Between a robot joint's fixed housing and its turning output lies an open annular gap. Design the piece that closes it and gives a rubber lip something to run on. Take the housing's front face as datum: its bore is 110 mm and its outside 118 mm. An 88 mm hub turns in the middle at up to 150°/s. Screw heads that turn with it, on a 99 mm circle, come within 2.5 mm of the datum, and fixed screw heads lie 7.5 mm inside the bore. The lip presses lightly towards the housing at about 113 mm diameter, and nothing else holds the piece. It sees grease, splashes and up to 70 °C; 6,000 are needed a year.

A lip that rubs all day wants a smooth, low-friction face, and powder-coated aluminium isn't one. I mould the ring in acetal, which also runs quietly if the hub touches it.

The rim is 116 mm across and lies on the housing's face, only 1.5 mm proud, so the turning screw heads pass 1 mm away. A spigot 2.8 mm long centres the ring in the bore. It is 109.2 mm across, 0.8 mm under the bore: acetal grows about 0.6 mm on this diameter over 50 °C, the housing only 0.1 mm, so the ring never jams. The spigot ends well short of the fixed heads.

Inside, a web 1.8 mm thick runs in to an 89 mm hole, 0.5 mm clear of the hub all round. Walls of 1.1 to 1.8 mm fill and cool evenly. No screws or clips are needed, since the lip's pressure keeps the ring seated.

CAD program (FreeCAD, mm):

```python
"""Large sliding ring."""

import math
import FreeCAD as App
import Part
from FreeCAD import Vector


class LARGE:
    seam_r = 58  # branch, sliding ring and band
    front = -64.5
    # coupling
    hub_r = 44
    slide_z = -66  # sliding ring's outer face
    slide_play = 0.4
    # hat-type strain wave gear and its crossed roller bearing
    gear_r = 55


def corners(profile):
    """The points of a half section (r, z), where a third number chamfers that corner."""
    points = []
    for k, (r, z, *cut) in enumerate(profile):
        for other in (profile[k - 1], profile[(k + 1) % len(profile)]) if cut else ():
            share = cut[0] / math.hypot(other[0] - r, other[1] - z)
            points.append((r + (other[0] - r) * share, z + (other[1] - z) * share))
        if not cut:
            points.append((r, z))
    return points


def section(profile):
    points = [Vector(r, 0, z) for r, z in corners(profile)]
    return Part.Face(Part.makePolygon(points + points[:1]))


def sliding_ring_profile(s):
    """It slides into the mouth of the housing's bore, where the rubber lip keeps it; its inner edge runs close round the hub.
    The housing's front face is z = s.front, here -64.5, and the bore runs from it towards +z."""
    spigot, lip = s.gear_r - s.slide_play, s.hub_r + 0.5
    return [(lip, s.slide_z), (s.seam_r, s.slide_z), (s.seam_r + 0.1, s.front), (spigot, s.front), (spigot, s.front + 2.8, 0.5),
            (s.gear_r - 1.5, s.front + 2.8), (s.gear_r - 1.7, s.slide_z + 1.8, 0.5), (lip, s.slide_z + 1.8)]


profile = sliding_ring_profile(LARGE)

body = section(profile).revolve(Vector(0, 0, 0), Vector(0, 0, 1), 360)

result = body
Part.show(result)
```
